This cover closes the round shoulder end of a robot's upper arm, where the arm's main shell is open. It carries no load but handling. Ten a year, indoors.

Datum: the shoulder axis, and the outer face of the arm's inner plate.

- The arm's round end is centred 2 mm away from the elbow and 5 mm above the axis. The plates there have a radius of 44 mm.
- The shell is 49 mm in radius outside and 47 inside. It begins 2 mm outside the datum face and is open from 60 degrees below to 92 above the line pointing away from the elbow, and up to 118 above in the last 7 mm before the side cover; another cover closes it below 56. These angles are taken about the round end's centre.
- At the crest the shell's edge slants, from 46 mm toward the elbow at the datum face to 4 mm toward it 11 mm further in.
- A side cover begins 66 mm inside the datum face.
- A fixed barrel ends 11 mm outside it.
- Drive and cables need a 64 mm passage round the axis.
- The plate has M3 threads at 37 mm away from the elbow, 14 up, and 7 toward it, 40 up.

One cover has to be a face, a curved wall and a corner of the crest at once. Sintered PA12 makes that in one piece, with no tool.

The face is a ring 10 mm deep on the plate, which leaves 1 mm to the fixed barrel. A 66 mm hole passes the drive and cables. The ring's outside is 49 mm in radius, in line with the shell, with a 4 mm rounded edge. The two screws sink 7 mm, so 3 mm of nylon lies under each head.

A skirt 2 mm thick runs inward from the ring. Its outer radius of 46.5 mm fits 0.5 mm inside the shell, and its inner radius of 44.5 mm clears the plates by 0.5 mm. It spans from 48 degrees below to 122 above, so at the top it tucks 30 degrees under the shell, and 4 degrees in the last 7 mm before the side cover. At the bottom a gap of about 6 mm is left to the cover there. It stops 0.3 mm short of the side cover.

A lip fills the slanted corner of the crest, and a rib on the skirt stands flush with the shell.

The model, in CadQuery:

```python
"""Shoulder drum. The navy drum that shows beside and behind the grey shell.

x runs along the shoulder axis into the arm, and the datum face is at x = 48; y points away from the elbow, and z up.
"""

import math
import cadquery as cq

UPPER_ARM = 165
COVER_WALL = 2
HUB_AT = (2, 5)  # the centre of the upper arm's round end
HUB_R, ELBOW_R, CREST_R, BELLY_R = 49, 22, 150, 340  # the four arcs of the upper arm's outline
DRUM_X = 38
DRUM_LIP_X = 59
SHELL_X = (46, 114)
INNER_PLATE_X = (48, 54)
DRUM_SCREWS = [(37, 14), (-7, 40)]
CLEARANCE = {1.6: 1.8, 2: 2.2, 2.5: 2.9, 3: 3.4, 4: 4.5, 5: 5.5, 6: 6.6, 8: 9}
COUNTERBORE = {1.6: 3.3, 2: 4.3, 2.5: 5, 3: 6, 4: 8, 5: 10, 6: 11, 8: 15}
X, Z = cq.Vector(1, 0, 0), cq.Vector(0, 0, 1)


def polar(r, degrees):
    return r * math.cos(math.radians(degrees)), r * math.sin(math.radians(degrees))


def wedge(r, start, end):
    """A sector about the hub, as long as the shell."""
    points = [(0, 0)] + [polar(r, start + (end - start) * k / 4) for k in range(5)]
    return hub_plane.polyline(points).close().extrude(length)


def arm_outline(inset=0):
    """The upper arm seen along the shoulder axis: two round ends, a hollow crest and a full belly."""
    hub, elbow = cq.Vector(*HUB_AT, 0), cq.Vector(-UPPER_ARM, 0, 0)
    span = elbow - hub

    def centre(to_hub, to_elbow):
        along = (to_hub**2 - to_elbow**2 + span.Length**2) / (2 * span.Length)
        return hub + (span * along + span.cross(Z) * math.sqrt(to_hub**2 - along**2)) * (1 / span.Length)

    def toward(a, b, r):
        return a + (b - a).normalized() * r

    crest, belly = centre(CREST_R + HUB_R, CREST_R + ELBOW_R), centre(BELLY_R - HUB_R, BELLY_R - ELBOW_R)
    middle = (hub + elbow) * 0.5
    top = [toward(crest, p, CREST_R + inset) for p in (hub, middle, elbow)]
    bottom = [toward(belly, p, BELLY_R - inset) for p in (hub, middle, elbow)]
    return (
        cq.Workplane("YZ", origin=(SHELL_X[0] - 1, 0, 0))
        .moveTo(top[0].x, top[0].y)
        .threePointArc(top[1], top[2])
        .threePointArc((-UPPER_ARM - ELBOW_R + inset, 0), bottom[2])
        .threePointArc(bottom[1], bottom[0])
        .threePointArc(hub + X * (HUB_R - inset), top[0])
        .close()
    )


def drum_lip():
    """The corner of the upper arm's crest that belongs to the drum."""
    depth = DRUM_LIP_X - SHELL_X[0] + 1
    corner = (
        cq.Workplane("XY", origin=(0, 0, 15))
        .polyline([(DRUM_X, -46), (SHELL_X[0] + 2, -46), (DRUM_LIP_X, -4), (DRUM_LIP_X, 60), (DRUM_X, 60)])
        .close()
        .extrude(45)
    )
    return arm_outline().extrude(depth).cut(arm_outline(COVER_WALL).extrude(depth)).intersect(corner)


inner, step = HUB_R - COVER_WALL - 0.5, SHELL_X[0] - 0.3
length = SHELL_X[1] - 0.3 - (SHELL_X[0] - 1)
hub_plane = cq.Workplane("YZ", origin=(SHELL_X[0] - 1, *HUB_AT))

rib = hub_plane.circle(HUB_R).extrude(length).intersect(wedge(70, 50, 68))  # a rib, flush with the shell
skirt = (
    hub_plane.circle(inner)
    .extrude(length)
    .union(rib)
    .cut(hub_plane.circle(inner - COVER_WALL).extrude(length))
    .intersect(wedge(70, -48, 122))
)

plate = (
    cq.Workplane("XY", origin=(0, *HUB_AT))
    .polyline([
        (DRUM_X, 0),
        (DRUM_X, HUB_R),
        (step, HUB_R),
        (step, inner - 1),
        (INNER_PLATE_X[0], inner - 1),
        (INNER_PLATE_X[0], 0),
    ])
    .close()
    .revolve(360, (0, 0, 0), (1, 0, 0))
    .faces("<X")
    .edges()
    .fillet(4)
)

drum_plane = cq.Workplane("YZ", origin=(DRUM_X, 0, 0))
result = (
    skirt.union(plate)
    .union(drum_lip())
    .cut(drum_plane.circle(33).extrude(INNER_PLATE_X[0] - DRUM_X))
    .cut(drum_plane.pushPoints(DRUM_SCREWS).circle(CLEARANCE[3] / 2).extrude(10))
    .cut(drum_plane.pushPoints(DRUM_SCREWS).circle(COUNTERBORE[3] / 2).extrude(7))
)
```
